A camera housing swings between two cheeks. This is the pivot on the side where its leads come out. Datum: the camera's side face, outward positive.
- Camera wall: 9 thick, with a 13 mm bore. The pivot turns with the camera, and the joint must be watertight.
- Cheek: bearing 15 x 24 x 5, from 5 to 10. Inside it, a lip seal for a 15 mm shaft, from 2 to 5.
- The bearing's inner ring slides onto the pivot and must be kept from coming off outward.
- The pivot goes in from outside, once the camera is between the cheeks.
- Plugs on the leads need a clear 9 mm passage.
- Free height beyond the cheek: 6.
- Load: under 20 N from the head's weight, plus knocks.
- It must come out again for repairs. 10 m of water.
- 200 a year.

The passage and the bearing leave a tube with 9 inside and 15 outside. It is turned, and ground where the seal's lips and the bearing sit. The material chosen, 303 stainless, cuts easily, but its sulphur lets sewage pit it, and a pit under the seal's lips leaks. It must be changed to 316 before the part is made; the sizes stay.

The inner end is a 13.03 spigot, 8 long, pressed into the camera's wall. A press fit alone may weep, so a groove takes an O-ring of 1 mm cord. The tube is thinnest there, 1.2, which is ample for under 20 N.

A head 17.8 across keeps the bearing's inner ring, with 0.1 of play so the balls are not squeezed. It stands only 1.6 beyond the cheek.

A pressed pin with so low a head gives little to pull on. So the outer 6.6 of the bore is threaded M10 x 1 for a puller, which still leaves the plugs their passage.

CAD program (FreeCAD, mm):

```python
"""Hollow trunnion."""

import FreeCAD as App
import Part
from FreeCAD import Vector

LEAD_IN = 0.5
PRESS = 0.03
K5 = 0.01
BEARING = {"6002": (15, 32, 9), "6003": (17, 35, 10), "6902": (15, 28, 7), "6802": (15, 24, 5), "7901": (12, 24, 6), "708": (8, 22, 7), "6804": (20, 32, 7), "6801": (12, 21, 5)}
JOURNAL = {name: bore - K5 for name, (bore, _, _) in BEARING.items()}  # g6, for an inner ring that slides on
FORK_X = 41
TRUNNION_BORE = 9
TRUNNION_L = 8
SWING_PLAY = 0.1
TRUNNIONS = {1: ("6802", 13, 21), -1: ("6801", 10, 19)}  # on each side: bearing, spigot and the seal's outside
TRUNNION_GROOVE = (0.8, -5.2, -3.8)  # depth and ends of the groove for an O-ring of 1 mm cord
CAMERA_X = 31


def cylinder(d, z0, z1):
    return Part.makeCylinder(d / 2, z1 - z0, Vector(0, 0, z0))


def tube(bore, outside, z0, z1):
    return cylinder(outside, z0, z1).cut(cylinder(bore, z0, z1))


def thread_depth(grip, pitch):
    return round(grip + 1.6 * pitch, 1)


side = 1

size, spigot, _ = TRUNNIONS[side]
d, depth, z0, z1 = BEARING[size][0], *TRUNNION_GROOVE
r, s, bearing = JOURNAL[size] / 2, (spigot + PRESS) / 2, FORK_X - CAMERA_X
head = bearing + SWING_PLAY
top = head + 1.5

pin = Part.makeCone(s - LEAD_IN, s, LEAD_IN, Vector(0, 0, -TRUNNION_L))
pin = pin.multiFuse([
    cylinder(2 * s, LEAD_IN - TRUNNION_L, 0),
    Part.makeCone(r - 0.3, r, 0.3),
    cylinder(2 * r, 0.3, head),
    cylinder(d + 2 * 1.4, head, top),
]).removeSplitter()

pin = pin.cut(tube(spigot - 2 * depth, d, z0, z1))
pin = pin.cut(cylinder(TRUNNION_BORE, -TRUNNION_L, top))
pin = pin.cut(cylinder(10, top - thread_depth(5, 1), top))  # M10 x 1

result = pin.removeSplitter()
Part.show(result)
```
